Three toothed belts in a robot's forearm and elbow need the same 25-tooth pulley at five places, so 3,000 a year. The belt is HTD with 5 mm pitch, 9 mm wide. Every shaft is 14 mm with a 5 mm key. Two of the belts run between two of these pulleys, and the third runs to a larger one with a rim on its outer side. In each pair, one pulley can be mounted facing the other way. Torque peaks at 2.6 N·m and speed at 5,900 rpm. Covers leave a space 50 mm across and 15 mm long. The pulley must not creep along its shaft, and the belts run dry.

At 2.6 N·m the belt pulls with only about 130 N, since the pitch radius is 19.9 mm. Aluminium 6061 is enough, and it keeps inertia low at 5,900 rpm. The blank is turned, its 25 grooves are milled, and it is anodised against belt wear.

There is one rim, 44 mm across and 3.5 thick, instead of two. The two pulleys of a belt face opposite ways, so each holds one edge of it. The grooves can then run out at the open end, and no loose flange has to be fixed on. The toothed part is 9.5 mm long for the 9 mm belt, 13 mm overall.

A broached keyway takes the torque. An M4 set screw, 8 mm from the rim's face, presses on the key and stops the pulley creeping. It enters at the bottom of a groove, where it stays below the belt.

The model, in FreeCAD:

```python
"""Small pulley."""

import math
import FreeCAD as App
import Part
from FreeCAD import Vector


def polar(radius, angle):
    return radius * math.cos(math.radians(angle)), radius * math.sin(math.radians(angle))


EDGE = 0.4
BELT_PITCH = 5
SMALL_TEETH = 25
SHAFT, KEY = 14, 5
PULLEY_W, PULLEY_RIM, PULLEY_GROOVE, PULLEY_DEPTH, PITCH_LINE = 13, 3.5, 3.4, 2.2, 0.57
RIM_D = 44
SET_SCREW_Z = 8


def pulley_d(teeth):
    return teeth * BELT_PITCH / math.pi - 2 * PITCH_LINE


def lathe(corners):
    """Revolves a closed section of corners (z, diameter) about the Z axis."""
    points = [Vector(*polar(d / 2, 233), z) for z, d in corners]
    section = Part.Face(Part.makePolygon(points + points[:1]))
    return section.revolve(Vector(0, 0, 0), Vector(0, 0, 1), 360)


def cross_hole(d, z, angle=0):
    """A tapped hole from the outside to the axis."""
    return Part.makeCylinder(d / 2, 60, Vector(0, 0, z), Vector(*polar(1, angle), 0))


def keyway(shaft, key):
    """Width of a DIN 6885 keyway, and how far it reaches from the axis."""
    return key, shaft / 2 + {5: 2.3, 6: 2.8}[key]


def groove(radius):
    """A round-ended belt groove, centred on the X axis at that radius."""
    r = PULLEY_GROOVE / 2
    x0 = radius - PULLEY_DEPTH + r
    x1 = radius + PULLEY_DEPTH - r
    z = PULLEY_RIM
    profile = Part.Wire([
        Part.LineSegment(Vector(x0, -r, z), Vector(x1, -r, z)).toShape(),
        Part.Arc(Vector(x1, -r, z), Vector(x1 + r, 0, z), Vector(x1, r, z)).toShape(),
        Part.LineSegment(Vector(x1, r, z), Vector(x0, r, z)).toShape(),
        Part.Arc(Vector(x0, r, z), Vector(x0 - r, 0, z), Vector(x0, -r, z)).toShape(),
    ])
    return Part.Face(profile).extrude(Vector(0, 0, PULLEY_W))


def pulley(teeth, screws):
    d = pulley_d(teeth)
    wheel = lathe([
        (0, RIM_D - 2 * EDGE),
        (EDGE, RIM_D),
        (PULLEY_RIM - EDGE, RIM_D),
        (PULLEY_RIM, RIM_D - 2 * EDGE),
        (PULLEY_RIM, d),
        (PULLEY_W - EDGE, d),
        (PULLEY_W, d - 2 * EDGE),
        (PULLEY_W, SHAFT + 2 * EDGE),
        (PULLEY_W - EDGE, SHAFT),
        (EDGE, SHAFT),
        (0, SHAFT + 2 * EDGE),
    ])
    slot = groove(d / 2)
    wheel = wheel.cut([slot.rotated(Vector(0, 0, 0), Vector(0, 0, 1), k * 360 / teeth) for k in range(teeth)])
    wheel = wheel.removeSplitter()
    for angle in screws:
        wheel = wheel.cut(cross_hole(4, SET_SCREW_Z, angle))
    return wheel


wheel = pulley(SMALL_TEETH, [0])
width, reach = keyway(SHAFT, KEY)
wheel = wheel.cut(Part.makeBox(reach, width, PULLEY_W, Vector(0, -width / 2, 0)))

result = wheel.removeSplitter()
Part.show(result)
```
